An emergency stop on a robot's back has a bought switch with a thin stem. Design the large red pad that people actually hit. A push anywhere must latch the switch, and only a deliberate pull may free it.

Distances are from the floor of the pad's pocket, outward. The pocket is 90 mm wide and 74 mm high at its floor, with rounded corners, and the body's skin around it slopes: it is about 18 mm out at the pocket's lower edge, 8.5 mm at the middle of its sides and 3 mm at its upper edge. The stem is on the centre, and the switch's collar round it is 28 mm across and stands 4 mm high on the floor. Released, it has a shoulder at 10.5 mm and an M6 stud 7 mm long beyond it. The switch latches within 4 mm of travel and bottoms at 5 mm, which a hard blow must not reach. Two guide bores of 5.3 mm, 32 mm long and open at their inner ends, go inward from the pocket's floor at 28 mm either side of the centre, and suit 5 x 50 mm dowel pins. It lives indoors and is wiped with cleaner. Volume is 1,500 a year.

The stem can't take a blow on the pad's corner, so two dowel pins guide the pad and its rim takes the impact. I mould it in red ABS as a hollow dome, 88 x 72 x 18 mm, with a 2.5 mm wall.

The seat for the stem's shoulder lies 5.8 mm inside the rim. With the shoulder at 10.5 mm, the rim stands 4.7 mm off the pocket's floor. It lands there after 4.7 mm, 0.3 mm before the switch bottoms. It is pulled when latched, with the dome's face 18 mm from the floor. That is about 9.5 mm proud of the skin beside its middle, enough to grip by its sides and pull.

The switch may need 4 mm, and the other 0.7 mm is for tilt. The pins' play of 0.3 mm over 32 mm lets a push on a lower corner, 54 mm off the centre, land the rim 0.5 mm early. The stem has then gone 4.2 mm, and the switch is latched. A rim only 4 mm off the floor would stop the stem at 3.5 mm, 0.5 mm short of latching.

The rim holds up only the dome's edge. About 200 N on the middle would bend the 2.5 mm roof alone by 1 mm, so 60 N would take up the last 0.3 mm, and a fist would bottom the switch. A ring of 32 mm inner diameter, 1.5 mm thick at the roof, therefore runs down to the rim's level and lands round the switch's collar. Four ribs tie it to the central boss and end level with its seat, which clears the collar by 1.8 mm when the pad has landed. A fist is wider than the ring. If half of a 1,000 N blow falls on the boss, the ribs, 55 mm² in all, shear by about 0.13 mm over their 9.3 mm length, and the ring shortens by 0.05 mm. That uses about 0.2 mm of the 0.3 mm.

A threaded M6 insert in the central boss takes the stud, because ABS threads would strip under repeated pulls. The pins are glued into seats 8 mm deep. These are moulded undersize and drilled to 5.05 mm in a jig, which makes them parallel. A pin can still lean in its seat by over 0.2 mm at its far end, so a jig also holds the pins while the glue sets, and the pad doesn't bind. The outer edge is rounded to 6 mm for the palm.

CAD program (FreeCAD, mm):

```python
"""Stop pad. A push latches its switch, and only a pull by its sides frees it. It is screwed onto the stem and runs on two pins.

The origin is the middle of the rim's plane, not the pocket's floor; z points outward and y up. Released, the rim stands 4.7 mm off the floor."""

import math
import FreeCAD as App
import Part
from FreeCAD import Vector

DRAFT, LEAST_DRAFT = math.tan(math.radians(1)), math.tan(math.radians(0.6))
STOP_PAD = (88, 72, 18)
STOP_EDGE_R = 6
STOP_BOSS_Z = 5.8  # the rim lands after 4.7 mm, so a tilted pad still latches the switch
STOP_INSERT = (6, 8)
STOP_PIN = (5, 50)
STOP_PIN_X = 28
STOP_PIN_SEAT = 8
STOP_RING = (32, 1.2)  # inner diameter and wall where it lands; with its draft the wall is 1.5 at the roof


def outline(points):
    """A flat wire through rounded corners (x, y, radius)."""
    corners, arcs, edges = [Vector(x, y, 0) for x, y, _ in points], [], []
    for k, at in enumerate(corners):
        radius = points[k][2]
        back = (corners[k - 1] - at).normalize()
        on = (corners[(k + 1) % len(corners)] - at).normalize()
        half = back.getAngle(on) / 2
        middle = at + (back + on).normalize() * (radius / math.sin(half) - radius)
        arcs.append(Part.Arc(at + back * (radius / math.tan(half)), middle, at + on * (radius / math.tan(half))))
    for a, b in zip(arcs, arcs[1:] + arcs[:1]):
        edges += [a.toShape(), Part.LineSegment(a.EndPoint, b.StartPoint).toShape()]
    return Part.Wire(edges)


def mirrored(half):
    """A whole outline from its right half."""
    return half + [(-p[0], *p[1:]) for p in half[::-1]]


def boss(at, d, length):
    """A drafted boss whose free end lies at the point, growing up into the roof."""
    return Part.makeCone(d / 2, d / 2 + length * DRAFT, length, at)


def insert_hole(at, d, length):
    """For a heat-set insert."""
    r, depth = (d + 1) / 2, length + 1.2
    return Part.makeCone(r, r - depth * LEAST_DRAFT, depth, at)


def stop_outline(grow=0.0):
    x, z = STOP_PAD[0] / 2 + grow, STOP_PAD[1] / 2 + grow
    return outline(mirrored([(x, -z, 8 + grow), (x - 2, z, 22 + grow)]))


def stop_dome(inset=0.0):
    top = STOP_PAD[2] - inset
    dome = Part.makeLoft([stop_outline(-inset), stop_outline(-inset - 1).translated(Vector(0, 0, top))], True, True)
    return dome.makeFillet(STOP_EDGE_R - inset, [e for e in dome.Edges if e.CenterOfMass.z > top - 0.01])


STOP_PINS, STOP_PIN_HOLE = [Vector(x, 0, STOP_BOSS_Z) for x in (-STOP_PIN_X, STOP_PIN_X)], STOP_PIN[0] + 0.05


def stop_landing():
    """A ring that lands round the switch's collar, and the four ribs that tie the central boss to it."""
    (bore, wall), top = STOP_RING, STOP_PAD[2] - 1
    r, reach = bore / 2, (bore + wall) / 2
    ring = Part.makeCone(r + wall, r + wall + top * LEAST_DRAFT, top).cut(Part.makeCone(r, r - top * LEAST_DRAFT, top))
    low, high = (wall / 2 + z * LEAST_DRAFT for z in (STOP_BOSS_Z, top))
    rib = [(-low, STOP_BOSS_Z), (low, STOP_BOSS_Z), (high, top), (-high, top), (-low, STOP_BOSS_Z)]
    profile = Part.Face(Part.makePolygon([Vector(x, -reach, z) for x, z in rib]))
    blade = profile.extrude(Vector(0, 2 * reach, 0))  # two ribs in one, across the boss
    return [ring, blade, blade.rotated(Vector(0, 0, 0), Vector(0, 0, 1), 90)]


seat, reach = Vector(0, 0, STOP_BOSS_Z), STOP_PAD[2] - STOP_BOSS_Z - 1
bosses = [boss(seat, 2 * STOP_INSERT[0] + 1, reach)] + [boss(at, 2 * STOP_PIN[0] - 1, reach) for at in STOP_PINS]
pad = stop_dome().cut(stop_dome(2.5))
pad = pad.multiFuse(bosses + stop_landing()).removeSplitter()
pad = pad.cut(insert_hole(seat, *STOP_INSERT))
for at in STOP_PINS:
    pad = pad.cut(Part.makeCylinder(STOP_PIN_HOLE / 2, STOP_PIN_SEAT, at))

result = pad
Part.show(result)
```
